This is the top of a welding robot's plinth. The robot's base is bolted down on it, and the plinth is anchored to the floor. Positions are from the robot's swivel axis, x across and y to the rear.

- Under it lies a frame of steel beams 40 mm wide. Its outer edges are at x ±540 and y -745 and +525. Two cross members lie at y -410 and +200.
- M16 base bolts at x ±190, y -476 and +279. They reach 20 mm below the base's underside, into nuts 13 mm high beneath this part.
- M16 floor anchors at x ±478, y -683 and +463, which pass through posts from below.
- Load: 355 kg and a tilting moment of 850 N m in any direction.
- The site allows 1,200 x 1,400 mm.
- Ten a year.

One flat plate does the job: 1,080 x 1,270 mm, flush with the frame, so that nothing sticks out to trip over. It is laser-cut from S235, which welds to the beams without trouble.

The bolts limit the thickness. They reach 20 mm below the base, so an 8 mm plate leaves 12 mm of thread in a 13 mm nut. A 12 mm plate would leave only 8. The tilting moment is worst across the short bolt spacing: 850 / 0.38 / 2 = 1.1 kN on a bolt, less its share of the weight.

Eight Ø18 holes take the four base bolts and the four anchors, with 1 mm of play all round for anchors set by hand. The corners are rounded by 4.5 mm. The plate weighs 86 kg, which is useful ballast this low.

The part in OpenSCAD (millimetres):

```openscad
// Plinth deck.

$fn = 96;

CLEARANCE = 18;  // M16

PLINTH_X = 540;
PLINTH_FRONT = -745;
PLINTH_REAR = 525;
DECK = 8;
BEAM_R = 4.5;
ANCHOR_INSET = 62;  // the site's four M16 floor anchors pass through posts under the deck
ANCHOR_SPOTS = grid(both(PLINTH_X - ANCHOR_INSET), [PLINTH_FRONT + ANCHOR_INSET, PLINTH_REAR - ANCHOR_INSET]);
FOOT_BOLT_Y = [-476, 279];
FOOT_BOLTS = grid(both(190), FOOT_BOLT_Y);

eps = 0.01;

function grid(us, vs) = [for (u = us, v = vs) [u, v]];

function both(size) = [-size, size];

module deck_outline() {
    offset(r = BEAM_R)
        offset(delta = -BEAM_R)
            translate([-PLINTH_X, PLINTH_FRONT])
                square([2 * PLINTH_X, PLINTH_REAR - PLINTH_FRONT]);
}

module deck_holes() {
    for (spot = concat(FOOT_BOLTS, ANCHOR_SPOTS))
        translate([spot[0], spot[1], -eps])
            cylinder(d = CLEARANCE, h = DECK + 2 * eps);
}

difference() {
    linear_extrude(height = DECK)
        deck_outline();
    deck_holes();
}
```
